The fixed outer tube of a telescoping column hangs from a round flange, bolted under an overhead frame. The load on the arm below tries to bend the tube off its flange, and this part stiffens the corner between them.

- Tube: 168 mm outside diameter, 6 mm wall.
- Flange: 250 mm diameter, 12 mm thick, square to the tube. The corner to be stiffened is on its underside.
- A weld bead already runs round that corner.
- Flange bolts stand at ±72 mm in both directions from the tube's axis, with 24 mm washers underneath.
- Bending moment: 1.85 kN m, from any direction as the arm turns.
- 160 pieces a year, four per column.

Because the moment can come from any side, the four gussets stand at 90° to each other, midway between the bolts, where spanners don't reach them.

Each is a triangle of 6 mm S235, laser-cut, reaching 34 mm out and 60 mm down. The flange offers 41 mm beyond the tube, so 7 mm is left for a weld round the gusset's end. The inner corner is cut off at 6 mm to pass over the bead between tube and flange. That leaves 28 mm of edge on the flange.

If one opposite pair took the whole moment, each would carry 1.85 kN m / 0.208 m = 8.9 kN. On 28 x 6 mm that is 53 MPa, and the tube's own weld shares it.

The two tips end in 4 mm flats, because a sharp point would burn away in welding.

The part in build123d (millimetres):

```python
"""Gusset."""

from functools import cache
from build123d import *

PLATE = 6
GUSSET = (34, 60)


def outline(*points, mode=Mode.ADD):
    """A polygon, whichever way round its corners are listed."""
    points = [Vector(p) for p in points]
    turn = sum(a.cross(b).Z for a, b in zip(points, points[1:] + points[:1]))
    Polygon(*(points if turn > 0 else points[::-1]), align=None, mode=mode)


@cache
def make_gusset():
    out, down = GUSSET
    with BuildPart() as gusset:
        with BuildSketch():
            outline((0, -6), (0, -down), (4, -down), (out, -4), (out, 0), (6, 0))
        extrude(amount=PLATE)
    return gusset.part


result = make_gusset()
```
